A robot's forearm turns on a hollow axis lined with a stainless steel tube, 18 mm outside and 17 mm inside, through which wires and hoses run. This part steadies the tube's free end and leads the bundle out of it. Distances are measured backward from a fixed bulkhead. The tube ends at 17 mm; a belt pulley round it, 36.3 mm across with its belt, ends at 13.5 mm; the bundle then bends sideways and is 7 mm off the axis at 25 mm. Two 15 mm spacers over M3 threads stand 57 mm apart on a line through the axis. The tube turns ±200° at up to 555°/s in dry air, and 1,500 guides are wanted yearly.

The tube's end needs a bearing, but a slow one: 18π mm × 555/360 a second is 87 mm/s. Plain acetal runs dry at that speed, so the guide is its own bearing.

A seat 18.2 mm wide and 2.5 mm deep takes the last 2 mm of tube, with 0.1 mm of play a side. Behind it the bore narrows to 16.5 mm. This lip covers the tube's 17 mm rim, so no wire can catch on it, and its rear edge is rounded by 3 mm where the bundle bends away.

The body is 39 mm wide, enough to screen the bundle from the pulley and the belt round it, and 6 mm thick, so it ends 21 mm behind the bulkhead, where the bend begins. It stands 1.5 mm clear of the pulley. Two narrow ears reach the spacers. Mouth and seat are turned; the ears and their 3.4 mm holes are milled.

The model, in CadQuery:

```python
"""J4 cable guide. z = 0 is its front face, 15 mm behind the bulkhead; z runs backward, and the spacers stand on the x axis."""

import math
import cadquery as cq


def polar(radius, angle, about=(0, 0)):
    return about[0] + radius * math.cos(math.radians(angle)), about[1] + radius * math.sin(math.radians(angle))


def bolt_circle(diameter, count, first=0, about=(0, 0)):
    return [polar(diameter / 2, first + 360 * k / count, about) for k in range(count)]


CLEAR = {3: 3.4, 4: 4.5, 5: 5.5, 6: 6.6, 8: 9}
SLEEVE_D = 18
SLEEVE_BORE = 17
SLEEVE_PLAY = 0.1
GUIDE_T = 6
GUIDE_BORE = SLEEVE_BORE - 0.5
GUIDE_SCREWS = bolt_circle(57, 2)
GUIDE_CHAMFER = 0.3
GUIDE_BLEND = 3
SEAT_D = SLEEVE_D + 2 * SLEEVE_PLAY
SEAT_DEPTH = 2.5
END_R = 4.5
MIDDLE_R = 19.5  # it also keeps the harness off the pulley

# The outline is drawn round the two screw ends and the middle circle.
right, left = GUIDE_SCREWS
tangent = math.degrees(math.acos((MIDDLE_R - END_R) / right[0]))
guide = (
    cq.Workplane("XY")
    .moveTo(*polar(END_R, -tangent, right))
    .threePointArc(polar(END_R, 0, right), polar(END_R, tangent, right))
    .lineTo(*polar(MIDDLE_R, tangent))
    .threePointArc((0, MIDDLE_R), polar(MIDDLE_R, 180 - tangent))
    .lineTo(*polar(END_R, 180 - tangent, left))
    .threePointArc(polar(END_R, 180, left), polar(END_R, 180 + tangent, left))
    .lineTo(*polar(MIDDLE_R, 180 + tangent))
    .threePointArc((0, -MIDDLE_R), polar(MIDDLE_R, -tangent))
    .close()
    .extrude(GUIDE_T)
)

# The sleeve seat, and the bore with its rounded mouth at the back.
seat_r, bore_r = SEAT_D / 2, GUIDE_BORE / 2
bore = (
    cq.Workplane("XZ")
    .moveTo(0, 0)
    .lineTo(seat_r + GUIDE_CHAMFER, 0)
    .lineTo(seat_r, GUIDE_CHAMFER)
    .lineTo(seat_r, SEAT_DEPTH)
    .lineTo(bore_r + GUIDE_CHAMFER, SEAT_DEPTH)
    .lineTo(bore_r, SEAT_DEPTH + GUIDE_CHAMFER)
    .lineTo(bore_r, GUIDE_T - GUIDE_BLEND)
    .threePointArc(
        polar(GUIDE_BLEND, 135, (bore_r + GUIDE_BLEND, GUIDE_T - GUIDE_BLEND)),
        (bore_r + GUIDE_BLEND, GUIDE_T),
    )
    .lineTo(0, GUIDE_T)
    .close()
    .revolve(360, (0, 0, 0), (0, 1, 0))
)

screws = cq.Workplane("XY", origin=(0, 0, -1)).pushPoints(GUIDE_SCREWS).circle(CLEAR[3] / 2).extrude(GUIDE_T + 2)

result = guide.cut(bore).cut(screws)
```
